- Holds a 22 mm gearmotor in line with the worm it drives, inside a nozzle head. Datum: the motor's face and axis; x toward the worm.
- Motor: 12 mm pilot, 1.5 high; three M2 threads on a 17 mm circle; 2.4 N m; 140 g.
- Head wall: from x 9 to 17, with an 11 mm bore in line with the worm's bearings.
- Worm end: 8 mm across, from x 2 onward. Its set screw at x 5.5 turns at up to 4.7 mm radius and is tightened from below.
- Ceiling 15.5 mm above the axis, with M3 threads at x 4, 17 and 24 mm to one side.
- Free room: 11.8 mm below the axis, 11.5 mm to the other side, where the corner between side and head wall has a radius of 8 mm.
- Dry, closed room. 10 a year.

The worm runs in its own bearings, so the motor must be lined up with them and not with the ceiling. A 10.98 mm spigot therefore enters the wall's bore by 4 mm. The M3 holes have clearance, so sideways and lengthwise the foot settles where the spigot puts it. In height it does not: a top 15.5 mm above the axis would stand just at the ceiling, and the screws would pull any error of the two heights into the spigot, which has only 0.02 mm of play. The foot's top therefore stands 15.2 mm above the axis. With the spigot home, the gap of about 0.3 mm is measured with a feeler gauge, and slotted shims fill it to within 0.02 mm before the screws are tightened. Then the foot takes only the torque.

The other end has a 12 mm seat for the motor's pilot in a plate 3 mm thick and 22.4 mm across, which fits the room but for one tight place: at x 3 the rounded corner leaves 11.25 mm beside the axis, which a round edge would clear by only 0.05 mm. That side therefore has a flat 10.9 mm from the axis, which gives 0.35 mm. Inside, the bore is 9.8 mm wide where the set screw turns and 8.6 mm in the spigot. A 3.4 mm hole from below lets the key reach the screw.

The foot is 15 x 9.7 mm and 8 mm thick. 2.4 N m at about 20 mm asks only 120 N of it, so aluminium 6061 is enough. Ten a year are milled from solid, with both seats on one axis.

CAD program (build123d, mm):

```python
"""Motor bracket. Its spigot holds the motor in line with the worm; the arm, once shimmed to the ceiling, takes only the torque.

x counts from the motor's face, toward the worm; z points up. The motor's axis lies at y = -16.5, z = -27.5.
TILT_MOTOR_X, WORM_SET_X and the x of BRACKET_SCREWS count from a point of the head 40 mm beyond the motor's face.
"""

import math
from build123d import *

X, Y, Z = Vector(1, 0, 0), Vector(0, 1, 0), Vector(0, 0, 1)
CUT = Mode.SUBTRACT
CLEARANCE = {2: 2.4, 2.5: 2.9, 3: 3.4, 4: 4.5, 5: 5.5}
PILOT_H = 1.5
WORM_MODULE = 1.25
WORM_D = 15
WHEEL_TEETH = 32
WORM_Y = -16.5
WORM_Z = -(WORM_D + WORM_MODULE * WHEEL_TEETH) / 2
WORM_SET_X = -34.5
TILT_MOTOR_X, TILT_PCD, TILT_PILOT, BRACKET_T, BRACKET_ARM = -40, 17, 12, 3, (-16, 11.5, -22, -12.3)  # the arm's top leaves 0.3 under the ceiling for shims
BRACKET_NECK, BRACKET_SPIGOT, BRACKET_BORES = (13, 8), (11, 13), ((9.8, 7.5), 8.6)  # the spigot's seat is bored in line with the worm's bearings
BRACKET_SCREWS = [(-36, 0.5), (-36, 7.5)]
BRACKET_FLAT = 10.9  # from the axis; clears the room's rounded corner


def rounded(u0, u1, v0, v1, r=0):
    with BuildSketch(mode=Mode.PRIVATE) as sketch:
        with Locations(((u0 + u1) / 2, (v0 + v1) / 2)):
            RectangleRounded(u1 - u0, v1 - v0, r) if r else Rectangle(u1 - u0, v1 - v0)
    return sketch.sketch


def outline(points):
    """A face through the points; one given as (u, v, "arc") lies on an arc between its neighbours."""
    with BuildSketch(mode=Mode.PRIVATE) as sketch:
        with BuildLine():
            for k, p in enumerate(points):
                q = points[(k + 1) % len(points)]
                if len(p) == 3:
                    ThreePointArc(points[k - 1], p[:2], q)
                elif len(q) == 2:
                    Line(p, q)
        make_face()
    return sketch.sketch


def disc(d, u=0, v=0):
    with BuildSketch(mode=Mode.PRIVATE) as sketch:
        with Locations((u, v)):
            Circle(d / 2)
    return sketch.sketch


def along_x(sketch, x0, x1, mode=Mode.ADD):
    extrude(Plane.YZ.offset(x0) * sketch, amount=abs(x1 - x0), dir=X * (x1 - x0), mode=mode)


def turned(profile, mode=Mode.ADD):
    """A profile of (radius, z), revolved about Z."""
    revolve(Plane.XZ * outline(profile), Axis.Z, mode=mode)


def sleeve(bore, d, z0, z1, edge=0):
    """The profile of a plain ring, with its edges chamfered."""
    a, b = bore / 2, d / 2
    if not edge:
        return [(a, z0), (b, z0), (b, z1), (a, z1)]
    outside = [(b - edge, z0), (b, z0 + edge), (b, z1 - edge), (b - edge, z1)]
    return outside + ([(a + edge, z1), (a, z1 - edge), (a, z0 + edge), (a + edge, z0)] if bore else [(0, z1), (0, z0)])


def circle(pcd, count, start=0, centre=(0, 0)):
    angles = [math.radians(start + 360 * k / count) for k in range(count)]
    return [(centre[0] + pcd / 2 * math.cos(a), centre[1] + pcd / 2 * math.sin(a)) for a in angles]


def shifted(points, u, v):
    return [(a + u, b + v) for a, b in points]


def seat(at, way):
    """The place whose z points along way."""
    return Location(Plane(at, x_dir=Y if abs(way.X) > 0.9 else X, z_dir=way))


def on_x(x, points, way):
    return [seat((x, y, z), X * way) for y, z in points]


def on_z(z, points, way=1):
    return [seat((x, y, z), Z * way) for x, y in points]


def sink(places, steps):
    """Holes of one form: steps are (diameter, depth) down from each place."""
    with BuildPart(mode=Mode.PRIVATE) as tool:
        points = [(d / 2, -depth) for d, depth in steps]
        turned([(0, points[0][1]), *points, *([(0, points[-1][1])] if points[-1][0] else [])])
    with Locations(*places):
        add(tool.part, mode=CUT)


def bored(places, d, depth):
    sink(places, [(d, 0), (d, depth)])


def tilt_motor_screws():
    return circle(TILT_PCD, 3, 90, (WORM_Y, WORM_Z))


def ring(bore, d, z0, z1, edge=0):
    with BuildPart() as part:
        turned(sleeve(bore, d, z0, z1, edge))
    return part.part


(neck, shoulder), (spigot, end), ((room, deep), bore) = BRACKET_NECK, BRACKET_SPIGOT, BRACKET_BORES
with BuildPart() as bracket:
    with BuildSketch(mode=Mode.PRIVATE) as sketch:
        add(disc(22.4, WORM_Y, WORM_Z))
        add(rounded(-40, WORM_Y - BRACKET_FLAT, -60, 0), mode=CUT)
        add(outline([(WORM_Y, WORM_Z), (WORM_Y + 8, WORM_Z - 7.8), (BRACKET_ARM[0] + 12.5, BRACKET_ARM[2]), (BRACKET_ARM[1], BRACKET_ARM[2]), (BRACKET_ARM[1], BRACKET_ARM[3]),
                     (BRACKET_ARM[0] + 12.5, BRACKET_ARM[3]), (BRACKET_ARM[0] + 12.5, WORM_Z + 11.2), (WORM_Y, WORM_Z + 11.2)]))
    along_x(sketch.sketch, 0, BRACKET_T)
    along_x(sketch.sketch & rounded(BRACKET_ARM[0] + 12.5, *BRACKET_ARM[1:]), BRACKET_T, shoulder)
    with Locations(seat((0, WORM_Y, WORM_Z), X)):
        add(ring(0, neck, 0, shoulder))
        add(ring(0, spigot - 0.02, 1, end, 0.3))
    sink(on_x(0, [(WORM_Y, WORM_Z)], -1), [(TILT_PILOT, 0), (TILT_PILOT, PILOT_H + 0.2), (room, PILOT_H + 0.2), (room, deep), (bore, deep), (bore, end)])
    bored(on_z(WORM_Z - neck / 2, [(WORM_SET_X - TILT_MOTOR_X, WORM_Y)], -1), CLEARANCE[3], neck / 2)  # way for the worm's set screw
    bored(on_x(BRACKET_T, tilt_motor_screws(), 1), CLEARANCE[2], BRACKET_T)
    bored(on_z(BRACKET_ARM[3], shifted(BRACKET_SCREWS, -TILT_MOTOR_X, 0)), CLEARANCE[3], 12)

result = bracket.part
```
